- Lower half of a toy robot's head. It carries a framed solar panel and joins it to the neck.
- Datum: the cross axis of two ear pegs, at mid width; x aft, z up.
- Panel board: underside at z 7.2, 33.8 mm wide, with short wires below it. The frame's side skirts have inner faces at y ±17.0.
- Ear pegs: 3.25 mm, from both sides, catching at y ±15.2.
- Eyes: two 3.25 mm pegs enter the front face at y ±8.1, z 0.4, and catch 1.7 mm behind it. The front face lies at x −12.4.
- Neck: a 3.4 mm hinge pin at x 5.7, z −8.4, in a fork that takes 3.2 mm and clamps with 22 mN m of friction.
- Round spring holders on the frame reach down to z 4.7 at x 21.
- Head mass 12 g; sun and splashes.
- 100,000 a year.

The base closes the head from below and holds the panel up in its frame, so it is an open tub with its rim at z 7.2 under the board. The panel is then shut in without glue, and the hollow takes its wires.

It is 33.8 mm wide and slips between the skirts with 0.1 mm on each side. Side and front walls are 1.6 mm thick, because both sets of pegs catch just behind that thickness. Their holes are 3.2 mm. The floor is 1.3 mm and climbs aft to z 4.5, just under the spring holders.

The neck's lug hangs below the floor: 3.2 mm thick, 3.4 mm in radius, bored 3.6 mm, which leaves 1.6 mm round the pin.

ABS is stiff and takes the pegs well, but sun makes it brittle, so it must be a UV-stabilised grade. One core forms the hollow. The holes lie across the pull in three walls, so three slides form the sides and the front. The lug's bore lies across the pull too, and its two flat faces have no draft, so the side slides reach in under the floor and form both. That is a dearer mould, but it saves separate pieces.

The part in build123d (millimetres):

```python
"""Head base."""

import math
from build123d import *

HOLE = 3.2
DRAFT = 0.6
RUNNING = 0.2
NECK_Z, NECK_L, NECK_ANGLE = 69.5, 12.6, 135
LUG_R = 3.4
LUG_T = 3.2
HINGE_PIN = 3.4
HINGE_BORE = HINGE_PIN + RUNNING
EAR_X, EAR_Z = -14.6, 86.8
BOARD_T = 1
FRAME_UNDER = 8.3
BOARD_Z = FRAME_UNDER - BOARD_T - 0.1
BARREL_X = 21
BASE_HALF, BASE_FRONT, BASE_BOTTOM, BASE_REAR_Z, BASE_T, BASE_WALL = 16.9, -12.4, -4.8, 4.5, 1.3, 1.6
BASE_SIDE = [(BASE_FRONT, BASE_BOTTOM + 1), (BASE_FRONT + 1, BASE_BOTTOM), (6, BASE_BOTTOM), (9, -1.8), (17, -0.2), (BARREL_X, 3.5), (BARREL_X, BASE_REAR_Z),
             (17.4, BASE_REAR_Z), (15.6, BOARD_Z), (BASE_FRONT, BOARD_Z)]
BASE_FLOOR = [(BASE_FRONT, BASE_BOTTOM + BASE_T), (5.5, BASE_BOTTOM + BASE_T), (8.4, -0.6), (16.3, 1), (19.5, 3.9)]
EYE_Y = 8.1
EYE_Z = 0.4


def polar(r, angle, start=(0, 0)):
    return start[0] + r * math.cos(math.radians(angle)), start[1] + r * math.sin(math.radians(angle))


HEAD_PIVOT = polar(NECK_L, NECK_ANGLE, (0, NECK_Z))
LUG = (HEAD_PIVOT[0] - EAR_X, HEAD_PIVOT[1] - EAR_Z)


def base_room():
    """The hollow of the head base."""
    top = BOARD_Z + 1
    with BuildPart() as room:
        with BuildSketch(Plane.XZ):
            Polygon(*BASE_FLOOR, (BASE_FLOOR[-1][0] + 0.1, top), (BASE_FRONT, top), align=None)
        extrude(amount=BASE_HALF, both=True)
        with BuildSketch(Plane.XY.offset(top)):
            with Locations((BASE_FRONT + BASE_WALL, 0)):
                Rectangle(40, 2 * (BASE_HALF - BASE_WALL), align=(Align.MIN, Align.CENTER))
        extrude(amount=BASE_BOTTOM - top, taper=DRAFT, mode=Mode.INTERSECT)
    return room.part


with BuildPart() as base:
    with BuildSketch(Plane.XZ):
        Polygon(*BASE_SIDE, align=None)
    extrude(amount=BASE_HALF, both=True)
    with BuildSketch(Plane.XZ):  # the lug for the neck
        with Locations(LUG):
            Circle(LUG_R)
            Trapezoid(2 * LUG_R, 7, 91, align=(Align.CENTER, Align.MIN))
            Circle(HINGE_BORE / 2, mode=Mode.SUBTRACT)
    extrude(amount=LUG_T / 2, both=True)
    add(base_room(), mode=Mode.SUBTRACT)
    with BuildSketch(Plane.XZ):
        Circle(HOLE / 2)
    extrude(amount=BASE_HALF, both=True, mode=Mode.SUBTRACT)
    with BuildSketch(Plane.YZ.offset(BASE_FRONT)):
        with Locations((-EYE_Y, EYE_Z), (EYE_Y, EYE_Z)):
            Circle(HOLE / 2)
    extrude(amount=3, mode=Mode.SUBTRACT)

result = base.part
```
